- Holds a robot's cable harness upright where it leaves the waist, and carries a bar for a conduit clip.
- Datum: a flat machined pad, with one M8 thread, 14 mm deep, on the post's axis. On the side away from the bar, the pad ends 14 mm from that axis, at a step 3.5 mm high.
- Harness: 32 mm across, upright, 50 mm from that axis. Two cable ties, 4 mm wide, loop round harness and post at 50 and 86 mm above the pad.
- Bar: 28 mm high and 5 mm thick, centred 68 mm above the pad. Two M4 screws 14 mm apart, one above the other, hold it. It faces 34° away from the line to the harness.
- Load: allow a 100 N pull at the upper tie, to and fro with each swing.
- Number needed: 200 a year.

One thread in the pad means one screw, so the post is a sleeve. An M8 × 100 screw runs down a 9 mm bore, and its head is sunk in a 14 mm counterbore, 9 mm deep. That leaves 11 mm of thread in the pad.

The post is 98 mm high, which puts 10 mm of it above the upper tie. At 28 mm across its foot is broad enough: 100 N at 86 mm is 8.6 N m, and the foot, which bears on a ring from 9.6 to 27 mm across, stays shut all round with 8 × 8.6 × 0.027 / (0.027² + 0.0096²) = 2260 N of clamping. Tightened to 12 N m, the screw gives about 12 / (0.2 × 0.008) = 7500 N. The foot just reaches the step beside the pad, and the bore's 0.5 mm of play round the screw lets it stand clear.

The bar needs a flat face. The flat is milled 2 mm deep from 53 to 83 mm, between the two ties, so both ties still grip a full round. Its ends stand 1 mm from the bar and never touch it: until they are tight, the two screws in their 4.5 mm holes let it tilt by 0.5 / 14, or 2°, at most. The two M4 threads open into the bore.

Aluminium bar turns quickly and is strong enough here.

The model, in OpenSCAD:

```openscad
// Cable post.

$fn = 96;
eps = 0.01;

LEAD = 0.5; // lead-in chamfers, and those on cut edges that a hand meets
BORE_LEAD = 0.3; // on diameters up to 12
CLEAR = 9; // M8

POST_D = 28;
POST_H = 98;
BAR_W = 28;
BAR_Z = 68;
POST_HEAD_Z = POST_H - 9; // one screw down its middle holds the post
POST_HEAD_D = 14;
POST_FLAT = POST_D / 2 - 2;
POST_SEAT = [BAR_Z - BAR_W / 2 - 1, BAR_Z + BAR_W / 2 + 1];
POST_THREADS = [BAR_Z + 7, BAR_Z - 7];
THREAD_D = 4;
THREAD_DEPTH = 8;

module outside() {
    r = POST_D / 2;
    rotate_extrude()
        polygon([
            [0, 0],
            [r - LEAD, 0],
            [r, LEAD],
            [r, POST_H - LEAD],
            [r - LEAD, POST_H],
            [0, POST_H]
        ]);
}

module bore() {
    r = CLEAR / 2;
    head_r = POST_HEAD_D / 2;
    rotate_extrude()
        polygon([
            [0, -eps],
            [r + BORE_LEAD, -eps],
            [r + BORE_LEAD, 0],
            [r, BORE_LEAD],
            [r, POST_HEAD_Z - BORE_LEAD],
            [r + BORE_LEAD, POST_HEAD_Z],
            [head_r, POST_HEAD_Z],
            [head_r, POST_H - LEAD],
            [head_r + LEAD, POST_H],
            [head_r + LEAD, POST_H + eps],
            [0, POST_H + eps]
        ]);
}

module seat() {
    translate([-POST_D, POST_FLAT, POST_SEAT[0]])
        cube([2 * POST_D, POST_D - POST_FLAT, POST_SEAT[1] - POST_SEAT[0]]);
}

module threads() {
    for (z = POST_THREADS)
        translate([0, POST_FLAT + eps, z])
            rotate([90, 0, 0])
                cylinder(d = THREAD_D, h = THREAD_DEPTH + eps);
}

difference() {
    outside();
    bore();
    seat();
    threads();
}
```
